Please design the floor and side walls of the electronics box on our vineyard robot. Separate end walls will be welded in and a lid goes on top. It works outdoors in winter rain.

Datum: the deck's top face, the machine's centre line and the box's front edge. The box bolts down into four M6 threads at 120 mm either side of centre, 70 and 510 mm back. Leads come up through a 30 mm grommet on the centre line, 185 mm back. The deck is open below the middle of the box, 145 mm either side of centre and from 92 to 480 mm back, with 20 mm corner radii.

Inside stand eight units, 3.2 kg in all, the tallest 80 mm. Each has two feet for M5 screws that must go in from above. Leads cross over the units and need about 100 mm more.

The cage leaves 344 mm of width at the top and 590 mm of length. Two rails cross 218 mm above the deck, and the lid must fit beneath them. Two boxes a year.

A floor and two walls can be one sheet with two bends, which leaves no seam along the two long bottom edges for water to find. I take 2 mm aluminium 5052-H32, laser cut: it bends well at a 4 mm inner radius and welds to the end walls.

The U is 330 mm wide, 555 mm long and 207 mm high. That leaves 7 mm on each side of the cage opening for the lid's lips, and 11 mm under the rails for the lid itself. The walls stand above the 80 mm unit and the leads that cross it.

Four 6.6 mm holes match the M6 threads under the deck. The units' screws must go in from above with no hand underneath, so sixteen 6.4 mm holes take pressed-in M5 nuts, whose bodies hang in the deck's opening. A 30 mm hole takes the grommet. All holes are cut in the flat, before bending.

The part in build123d (millimetres):

```python
"""Box tub, in the vehicle's frame: x = 0 is the centre line, y runs back from -690 at the box's front edge, and the deck's top face is z = 502."""

from build123d import *

CLEAR = {2.5: 2.9, 3: 3.4, 4: 4.5, 5: 5.5, 6: 6.6, 8: 9, 10: 11}  # clearance holes
CLINCH_HOLE = {5: 6.4, 6: 8.7}
SHEET = 3
BEND_R = 4
HULL_TOP = 499
BAR_SCREW_X = 120
BOX_BARS = (-620, -180)
DECK_Z = HULL_TOP + SHEET
BOX_X, BOX_Y, BOX_TOP, BOX_SHEET = 165, (-690, -135), 709, 2
BOX_CABLE_HOLE = (0, -505, 30)
BOX_UNITS = {"Computer": ((200, 150, 65), [(0, -255, 0)]), "Network switch": ((100, 65, 28), [(-75, -405, 0)]), "Safety relay": ((95, 45, 80), [(80, -405, 0)]),
             "Radio": ((80, 55, 25), [(-85, -510, 0)]), "Inertial sensor": ((45, 40, 22), [(0, -590, 0)]), "Small converter": ((75, 55, 30), [(85, -510, 0)]),
             "Lidar interface": ((60, 40, 26), [(-92, -590, 0)]), "Shunt regulator": ((60, 40, 35), [(92, -590, 0)])}
LUG = 16  # the electrics' feet
SIDES = (1, -1)


def end_plane(y):
    """Upright across the vehicle; its normal looks forward."""
    return Plane.XZ.offset(-y)


def outline(*corners):
    """A flat face: (u, v), or (u, v, corner radius)."""
    with BuildSketch() as shape:
        with BuildLine():
            Polyline(*[corner[:2] for corner in corners], close=True)
        make_face()
        for u, v, *radius in corners:
            if radius:
                fillet(shape.vertices().sort_by_distance((u, v, 0))[0], radius[0])
    face = shape.sketch.face()
    return face if face.normal_at().Z > 0 else -face


def drills(places, d, deep=8):
    """The room of a hole through each place, to be subtracted."""
    return [place * Solid.make_cylinder(d / 2, 2 * deep, Plane.XY.offset(-deep)) for place in places]


def bar_screws(y, z):
    return [Pos(s * BAR_SCREW_X, y, z) for s in SIDES]


def unit_places(units, z):
    """(name, place, its two screws) of each electrical unit."""
    return [(name, spot, [spot * Pos(s * (size[0] + LUG) / 2, 0, SHEET) for s in SIDES])
            for name, (size, spots) in units.items() for spot in [Pos(x, y, z) * Rot(0, 0, turn) for x, y, turn in spots]]


def strip(*points, t=SHEET, radius=BEND_R):
    """The section of a bent sheet that lies left of the line through the points."""
    line = [Vector(p) for p in points]
    ways = [(b - a).normalized() for a, b in zip(line, line[1:])]
    right, left = [], []
    for here, before, after in zip(line, ways[:1] + ways, ways + ways[-1:]):
        across = here + Vector(0, 0, 1).cross(before + after) * (t / (1 + before.dot(after)))
        turn = before.cross(after).Z
        bends = [[], []] if abs(turn) < 1e-6 else [[radius + t], [radius]][::1 if turn > 0 else -1]
        right.append((here.X, here.Y, *bends[0]))
        left.append((across.X, across.Y, *bends[1]))
    return outline(*right, *left[::-1])


with BuildPart() as tub:
    extrude(end_plane(BOX_Y[1]) * strip((-BOX_X, BOX_TOP), (-BOX_X, DECK_Z), (BOX_X, DECK_Z), (BOX_X, BOX_TOP), t=BOX_SHEET), BOX_Y[1] - BOX_Y[0])
    add(drills([spot for y in BOX_BARS for spot in bar_screws(y, DECK_Z)], CLEAR[6]) + drills([Pos(*BOX_CABLE_HOLE[:2], DECK_Z)], BOX_CABLE_HOLE[2]), mode=Mode.SUBTRACT)
    add(drills([screw for _, _, screws in unit_places(BOX_UNITS, DECK_Z + BOX_SHEET) for screw in screws], CLINCH_HOLE[5]), mode=Mode.SUBTRACT)

result = tub.part
```
